A toy abacus sits in a window 84 mm wide and 82 mm high in a 6 mm plywood wall. Three level rods cross the window, and we need the piece that holds their ends behind one upright edge; the same piece serves the other edge.

From the window's centre, the rods are at heights -24, 0 and 24 mm. Each is 5.9 mm across, touches the wall's inner face and runs 12 mm past the window's edge. The discs on them must stop at that edge.

Behind the wall there is 10.5 mm of depth before a moving peg, 18 mm from the window's edge to the next wall, and 56 mm above and below centre to the rails. A child may push a rod inward with 90 N, all of it near one end. The rods must never come out. 40,000 a year.

An outward pull presses the rods on the wall itself, so this piece has to resist only the inward push. I make it a beech strip, 12 mm wide and 96 mm long, glued flat behind the window's edge. Three U-shaped seats are cut across the glued face, 6 mm wide and 6 mm deep, and the wall closes them. Rods can then be laid in with their discs already on, and no blind holes need lining up.

The 0.1 mm over the rod is for glue. At 10 mm thick, 4 mm of wood remains behind each seat. The glue face left between the seats is 96 x 12 less 3 x 6 x 12, or 936 mm², so 90 N gives only 0.1 MPa on average.

It is sawn from planed strip, seated, and painted with the glue face masked.

The part in CadQuery (millimetres):

```python
"""Batten. X runs up the wall, from the level of the window's centre.
The face on z = 0 is glued to the panel, which shuts the rods' seats."""

import cadquery as cq

ROWS, ROW_PITCH, ROD_SEAT = 3, 24, 6
BATTEN_T = 10
BATTEN_W, BATTEN_L = 12, 96
ROW_AT = [ROW_PITCH * ((ROWS - 1) / 2 - k) for k in range(ROWS)]

seats = (
    cq.Workplane("XZ")
    .pushPoints([(at, 0) for at in ROW_AT])
    .slot2D(2 * ROD_SEAT, ROD_SEAT, 90)
    .extrude(BATTEN_W, both=True)
)

batten = (
    cq.Workplane("XY", origin=(0, 0, -BATTEN_T))
    .box(BATTEN_L, BATTEN_W, BATTEN_T, centered=(True, True, False))
    .cut(seats)
)

result = batten
```
